In a handheld 110 V tool the user's bare wire touches the motor shaft. This part is the second barrier between that shaft and the armature, and at least 1 mm thick everywhere. It also carries the armature.

Count x rearward from the front face of the laminated core.

- Shaft: 6 mm, knurled from x −24 to −2, plain behind.
- Core: 25 long, bore 9, with two half-round notches of 0.5 radius in the bore.
- Fan hub: 9 diameter, its rear face at x −17.5; it needs a shoulder.
- Commutator: bore 8.5, 13 long, front face at x 37; it is pushed on from the rear against a shoulder.
- Rear bearing's inner ring: front face at x 55; it needs a shoulder too.

The windings lie round it on both sides of the core and are stoved after varnishing. A jam puts 0.12 N m through it. We make 5,000 tools a year, one in each.

A separate sleeve would need two tight fits, and either could slip. I mould the barrier in place: BMC, a glass-filled thermoset that stands the stoving, is pressed between shaft and core while the tool holds them concentric.

It grips the knurl and fills the two notches, so torque passes by shape. A jam gives 120 N mm / 3 mm = 40 N at the shaft's surface.

In front of and inside the core it is 9 mm across, a 1.5 mm wall. Between core and commutator it grows to 10.5 mm, which leaves a 1 mm shoulder for the commutator to stop on. The commutator's seat is turned to 8.55 mm for a press fit in the 8.5 mm bore. The wall there is 1.27 mm, the thinnest place.

The front end stops the fan and the rear end the bearing. Behind the commutator 5 mm stay bare, which lengthens the surface path from live copper to the bearing.

The part in CadQuery (millimetres):

```python
"""Shaft insulation. It is moulded between shaft and core, and gives fan, commutator and rear bearing their shoulders.

x runs rearward, as in the brief, but the core's front face lies at x = 101 here, not at 0.
"""

import cadquery as cq

BEARING_XS = (64, 156)
BEARING_BORE = 6
INSULATION_X = 83.5
INSULATION_D = 10.5
CORE_X = 101
CORE_L = 25
CORE_BORE = 9
CORE_KEY = 1
COMMUTATOR_X = 138
COMMUTATOR_SEAT = 8.55


def rod(x0, x1, d):
    return cq.Workplane("YZ", origin=(x0, 0, 0)).circle(d / 2).extrude(x1 - x0)


seat_d = COMMUTATOR_SEAT

in_core = (
    rod(CORE_X, CORE_X + CORE_L, CORE_BORE)
    .pushPoints([(CORE_BORE / 2, 0), (-CORE_BORE / 2, 0)])  # the insulation keys into two notches
    .circle(CORE_KEY / 2)
    .extrude(CORE_L)
)

tube = (
    rod(INSULATION_X, CORE_X, CORE_BORE)
    .union(in_core, clean=False)
    .union(rod(CORE_X + CORE_L, COMMUTATOR_X, INSULATION_D), clean=False)
    .union(rod(COMMUTATOR_X, BEARING_XS[1], seat_d), clean=False)
    .cut(rod(INSULATION_X - 1, BEARING_XS[1] + 1, BEARING_BORE), clean=False)
)

result = tube
```
